A robotic mower looks ahead with three ultrasonic modules behind a 3 mm plastic wall, set 66 mm apart, and each needs a holder: three a year. From the module's centre, its 45 x 20 mm board carries two cans, 16 mm across and 12 mm high, at 13 mm either side, with parts up to 3.5 mm high between them; seen from outside, its two small screw holes lie 20.5 mm out and 8 mm from the centre line, at lower left and upper right. The cans should show about 2 mm outside the wall, which may be drilled where needed, the module weighs 9 g, and the wall gets hot in the sun.

Stand-off sets the thickness: 12 mm cans less 3 mm of wall less 2 mm showing leaves 7 mm. Three light blocks with stepped faces are quickest printed, and ASA keeps its shape behind a sunlit wall. The wall side is flat and lies on the print bed, so no supports are needed.

The block is 64 x 24 mm, which leaves 2 mm to its neighbour at 66 mm spacing. Two 16.5 mm holes pass the cans with 0.25 mm all round. Between their centres the back is cut 4.4 mm deep, clear of the 3.5 mm parts.

The module's screws go into 1.3 mm pilots. Bosses at 27.5 mm either side, 8 mm across and 11 mm high, take screws from outside the wall. They stand 1 mm clear of the board's ends.

The part in build123d (millimetres):

```python
"""Sonar holder. It lies on the wall with z = 0 and Z points inward, so X runs to the left as seen from outside."""

from build123d import *

TAPPER_PILOT = 2.7
BOSS_D = 8
SONAR_CAN_X, SONAR_CAN_CLEAR, SONAR_HOLES = 13, 16.5, ((-20.5, -8), (20.5, 8))  # HC-SR04
HOLDER_L, HOLDER_W, HOLDER_T, HOLDER_HOLE_X, HOLDER_BOSS_H, HOLDER_RELIEF, SONAR_PILOT = 64, 24, 7, 27.5, 11, 4.4, 1.3
BASE = (Align.CENTER, Align.CENTER, Align.MIN)
HANG = (Align.CENTER, Align.CENTER, Align.MAX)

with BuildPart() as holder:
    with BuildSketch():
        RectangleRounded(HOLDER_L, HOLDER_W, 4)
        with GridLocations(2 * SONAR_CAN_X, 0, 2, 1):
            Circle(SONAR_CAN_CLEAR / 2, mode=Mode.SUBTRACT)
        with Locations(*[(-x, y) for x, y in SONAR_HOLES]):
            Circle(SONAR_PILOT / 2, mode=Mode.SUBTRACT)
    extrude(amount=HOLDER_T)
    with GridLocations(2 * HOLDER_HOLE_X, 0, 2, 1):
        Cylinder(BOSS_D / 2, HOLDER_BOSS_H, align=BASE)
        Cylinder(TAPPER_PILOT / 2, HOLDER_BOSS_H, align=BASE, mode=Mode.SUBTRACT)
    with Locations((0, 0, HOLDER_T)):  # room for the crystal and the solder tails
        Box(2 * SONAR_CAN_X, HOLDER_W, HOLDER_RELIEF, align=HANG, mode=Mode.SUBTRACT)

result = holder.part
```
